A plastic gripper jaw, 8 mm wide, swings 10° about a fixed steel pin of 2.96 mm every stroke, some 7 million cycles a year. This bearing sits fast in the jaw on the pin's axis, between two plastic cheeks 8.5 mm apart, and must keep the jaw's sides from rubbing on them. The jaw's surface comes as close as 3.5 mm to the axis. The pin load reaches 165 N when one finger is blocked, and 5 N sideways may act 20 mm from the axis; temperature is 5 to 90 °C, and the quantity is 6,000 a year.

Phosphor bronze runs well on a steel pin with little grease, and it is turned from bar with the bore reamed to 3 mm. That leaves 0.04 mm of play.

The length does two jobs. At 8.3 mm the bush stands at least 0.15 mm out of each side of the jaw, so its bronze ends take the side thrust, and 0.2 mm remains between the cheeks. It also spreads the load: 165 / (3 × 8.3) = 6.6 MPa. The sideways 5 N becomes a couple of 5 × 20 / 8.3 = 12 N at the ends.

The outside is 5 mm, with a knurled band of 5.3 mm over the middle 5 mm. The jaw is moulded round the bush, and the band keys it against turning and sliding and still leaves 0.85 mm of jaw around it at the thinnest place. Both ends are alike, so either can go onto the mould's pin first.

CAD program (build123d, mm):

```python
"""Pivot bush."""

from build123d import *

PIN_HOLE_D = 3
BUSH_D, BUSH_L = 5, 8.3  # longer than the jaw is wide, so it takes the side thrust
BUSH_BAND = (5.3, 5)  # diameter and length of its knurl
BAND_RAMP, TUBE_CHAMFER = 0.4, 0.1


def banded_rod(diameter, length, band):
    """The outside of the bush, along z about its middle; the band keys it into the moulding."""
    band_d, band_l = band
    with BuildPart() as rod:
        with BuildSketch(Plane.XZ):
            Polygon(
                (0, 0), (band_d / 2, 0), (band_d / 2, band_l / 2), (diameter / 2, band_l / 2 + BAND_RAMP), (diameter / 2, length / 2), (0, length / 2),
                align=None,
            )
            mirror(about=Plane.XZ)
        revolve(axis=Axis.Z)
    return rod.part


diameter = BUSH_D
bore = PIN_HOLE_D
length = BUSH_L
band = BUSH_BAND

rod = banded_rod(diameter, length, band)
with BuildPart() as tube:
    add(rod)
    Hole(bore / 2)
    chamfer(tube.edges().filter_by(GeomType.CIRCLE).group_by(SortBy.RADIUS)[0], TUBE_CHAMFER)

result = tube.part
```
